One half of a robot column's skin. It hides a lift drive and lets warm air out. Datum: the column's turning axis x = y = 0, foot of the cover z = 0, mm.
- Height 729, between a turntable and a cap.
- Outer form, shared with the cap: back of radius 158 about the axis, flat side x = 72, flat front y = −62.
- Rear edge: slips under a fixed lip; the lip's rib ends at x = −1.25.
- Front edge: a moving blade passes at x 15 to 25 and must not be touched.
- Support behind the side: a metal upright with M3 threads at y = −70 and −126, z = 47, 205, 363, 521 and 679. Its wall also stands 3 behind the back, from x = 8 to 70; air gets between them only over the top.
- Put on from the side (+x) with the column standing.
- Air openings: at least 30 cm², spread over the height of the back; no finger may enter.
- Wiped with disinfectant; knocked by hands.
- 80 a year.

A skin 729 mm tall with one section throughout suits sheet: 1.52 mm DC01, laser cut flat with all its openings but five screw holes, then curved and bent. It is powder coated against wiping.

The section is an open hook. It starts at x = −0.75, 0.5 mm from the lip's rib, follows the back, turns down the flat side and returns along the front to x = 25.8. That leaves 0.8 mm to the moving blade. Being open, it goes on from the side. The bends have 4 mm inside radius.

Air leaves by 19 slots at 36 mm pitch, each 4 mm high and about 52 mm long on the curve. Together they open 19 × 204 mm² = 39 cm², and 4 mm keeps fingers out. The upright's wall leaves the air a way of only about 2 cm² to them, so most of it leaves beside the blade.

Ten 3.4 mm holes in the flat side meet the upright's threads. The five at y = −70 end only 0.8 mm from the front bend, which would pull them out of round, so they are drilled after bending. The rear edge needs no screws, because the lip holds it. Its 0.5 mm to the rib is for the coat, which takes up to 0.08 mm, and for folding, which errs by about 0.3 mm: with only 0.1 mm, the edge could strike the rib and hold the side off the upright. The lip reaches to x = 0.25 and covers 1 mm of the edge, or 0.7 mm where folding leaves it short.

The part in FreeCAD (millimetres):

```python
"""Vent cover. Its foot lies at z = 43 here, so every height is 43 more than in the brief."""

import math
import FreeCAD as App
import Part
from FreeCAD import Vector

CLEAR = {2: 2.4, 2.5: 2.9, 3: 3.4, 4: 4.5, 5: 5.5, 6: 6.6}
DISC_TOP = 43
HEIGHT, COLUMN_TOP = 800, 772
BACK_R, SIDE_X, SEAM_X, SEAM_W = 158, 72, -2.25, 2
FRONT_Y = -62
COVER_T = 1.52
COVER_BEND = 4
SLOTS, SLOT_Z, SLOT_PITCH, SLOT_H, SLOT_X = 19, 87, 36, 4, (11.5, 58)
BLADE_X = (15, 25)
BLADE_GAP = 0.8
SIDE_SCREWS = [(y, 90 + 158 * k) for y in (-70, -126) for k in range(5)]
ORIGIN, Z_AXIS = Vector(0, 0, 0), Vector(0, 0, 1)


def block(x, y, z):
    return Part.makeBox(x[1] - x[0], y[1] - y[0], z[1] - z[0], Vector(x[0], y[0], z[0]))


def slab(face, start, end):
    return face.translated(Vector(0, 0, start)).extrude(Vector(0, 0, end - start))


def normals(circles):
    """Where a taut band leaves each circle (x, y, r) for the next, as the angle of its outward normal."""
    pairs = zip(circles, circles[1:] + circles[:1])
    return [math.atan2(b[1] - a[1], b[0] - a[0]) - math.acos((a[2] - b[2]) / math.dist(a[:2], b[:2])) for a, b in pairs]


def around(circles, inset=0):
    """The face inside a band laid anticlockwise round circles; one of negative radius lies outside it."""
    leave = normals(circles)
    spot = lambda c, angle: Vector(c[0] + (c[2] - inset) * math.cos(angle), c[1] + (c[2] - inset) * math.sin(angle), 0)
    edges = []
    for k, circle in enumerate(circles):
        sweep = (leave[k] - leave[k - 1]) % math.tau - (math.tau if circle[2] < 0 else 0)
        edges.append(Part.Arc(*(spot(circle, leave[k - 1] + sweep * t) for t in (0, 0.5, 1))).toShape())
        edges.append(Part.LineSegment(spot(circle, leave[k]), spot(circles[(k + 1) % len(circles)], leave[k])).toShape())
    return Part.Face(Part.Wire(edges))


def on_arc(x, radius):
    return x, -math.sqrt(radius ** 2 - x ** 2)


def column_plan(inset=0, left=-30):
    """The column's section: a flat front, an upright side, and a back that is concentric with the base."""
    r = COVER_BEND + COVER_T
    corner = lambda x: (*on_arc(x, math.hypot(BACK_R - r, 4)), r)
    return around([(0, 0, BACK_R), corner(SIDE_X - r), (SIDE_X - r, FRONT_Y - r, r), (left + r, FRONT_Y - r, r), corner(left + r)], inset)


def slot_end(angle, z, side):
    """The half-round end of a slot, on the given side of a radius of the column's back."""
    x, r = BACK_R - 5, SLOT_H / 2
    low, middle, high = Vector(x, 0, z - r), Vector(x, side * r, z), Vector(x, 0, z + r)
    outline = Part.Wire([Part.Arc(low, middle, high).toShape(), Part.LineSegment(high, low).toShape()])
    return Part.Face(outline).extrude(Vector(10, 0, 0)).rotated(ORIGIN, Z_AXIS, angle)


def back_slot(x0, x1, z):
    """A round-ended slot swept round the column's back between two values of x, as a list of solids."""
    start, end = (math.degrees(math.asin(x / BACK_R)) - 90 for x in (x0, x1))
    r0, r1 = BACK_R - 5, BACK_R + 5
    z0, z1 = z - SLOT_H / 2, z + SLOT_H / 2
    profile = Part.makePolygon([Vector(r0, 0, z0), Vector(r1, 0, z0), Vector(r1, 0, z1), Vector(r0, 0, z1), Vector(r0, 0, z0)])
    band = Part.Face(profile).revolve(ORIGIN, Z_AXIS, end - start).rotated(ORIGIN, Z_AXIS, start)
    return [band, slot_end(start, z, -1), slot_end(end, z, 1)]


def make_vent_cover():
    heights = [SLOT_Z + SLOT_PITCH * k for k in range(SLOTS)]
    cover = slab(column_plan(), DISC_TOP, COLUMN_TOP)
    cover = cover.cut(slab(column_plan(COVER_T), DISC_TOP, COLUMN_TOP))
    cover = cover.cut(block((-100, SEAM_X + SEAM_W / 2 + 0.5), (-200, 0), (0, HEIGHT)))  # the rear edge clears the lip's rib by 0.5, for coat and folding error
    cover = cover.cut(block((-100, BLADE_X[1 - 1] + BLADE_GAP) if False else (-100, BLADE_X[1] + BLADE_GAP), (-100, 0), (0, HEIGHT)))
    for z in heights:
        cover = cover.cut(back_slot(*SLOT_X, z))
    cover = cover.cut([Part.makeCylinder(CLEAR[3] / 2, COVER_T + 2, Vector(SIDE_X + 1, y, z), Vector(-1, 0, 0)) for y, z in SIDE_SCREWS])
    cover = cover.removeSplitter()
    levels = [0, *heights[::3], HEIGHT]
    bays = [cover.common(block((-200, 200), (-200, 200), (low, high))) for low, high in zip(levels, levels[1:])]
    # one sheet, with its long faces kept in bays, which stay round between the slots
    return bays[0].multiFuse(bays[1:])


result = make_vent_cover()
Part.show(result)
```
